- Stops a spring-loaded plunger from leaving its sleeve at the front, and guides its rear end.
- Datum: the sleeve's rear face, on which this part bears with the plunger out.
- Sleeve: bore 6.5 mm through the last 3.5 mm before that face. The plunger moves 6 mm to the rear.
- Plunger: its 6.44 mm stem ends 10 mm in front of the datum. Then come a pilot 4.47 mm across and 3 mm long, an M4 x 0.5 thread up to the datum, and a plain end of 3.3 mm that reaches 4 mm behind it.
- M14 x 1 nuts (12.9 mm inside) must pass over it.
- It must not work loose over millions of strokes.
- Load: 113 N along the axis, 20 N sideways. Greased, 0 to 60 °C.
- One per holder, 5,000 holders a year.

The guide must stay filled over the whole stroke: 6 mm of travel plus 3.5 mm of bore is 9.5 mm. The bush is 10 mm long and 6.44 mm across, and so closes up to the plunger's stem.

A thread alone centres poorly. The bush therefore has a 4.5 mm bore, 3.5 mm deep, that fits over the pilot, and the M4 x 0.5 thread behind it only clamps. Pilot bore and bush are cut in one chucking, so they run true.

The head is an 11 mm hexagon, 4 mm high, with its corners turned to 12.2 mm so that the nuts pass. It bears on the sleeve with about 58 mm², only 2 MPa at 113 N. A cross hole tapped M2 in one flat takes a set screw. It sits 2 mm behind the datum, over the tail's plain end, and locks the part without marring the thread.

I turn it from hexagon bar in brass C360 and nickel plate it as a running surface.

CAD program (CadQuery, mm):

```python
"""End stop."""

import math

import cadquery as cq

stem_play = 0.06
stem_d = 6.5
pilot_d = 4.5
tail_d = 4
stop_af, stop_corner_d, stop_h, stop_chamfer = 11, 12.2, 4, 0.5
bush_len = 10  # fills the sleeve's guide over the whole stroke
pilot_depth = 3.5
lock_d = 2
edge = 0.2

r, bush_r = stop_corner_d / 2, (stem_d - stem_play) / 2
stop = (
    cq.Workplane("XZ")
    .polyline([
        (pilot_d / 2 + edge, -bush_len), (bush_r - edge, -bush_len), (bush_r, edge - bush_len), (bush_r, 0), (r - stop_chamfer, 0),
        (r, stop_chamfer), (r, stop_h - stop_chamfer), (r - stop_chamfer, stop_h), (tail_d / 2, stop_h),
        (tail_d / 2, pilot_depth - bush_len), (pilot_d / 2, pilot_depth - bush_len), (pilot_d / 2, edge - bush_len),
    ])
    .close()
    .revolve(360, (0, 0, 0), (0, 1, 0))
)
hexagon = (
    cq.Workplane("XY")
    .workplane(offset=-bush_len)
    .polygon(6, stop_af / math.cos(math.pi / 6))
    .extrude(bush_len + stop_h)
)
stop = stop.intersect(hexagon)

# Thread for the set screw
lock = cq.Workplane("XZ").center(0, stop_h / 2).circle(lock_d / 2).extrude(-stop_af / 2)

result = stop.cut(lock)
```
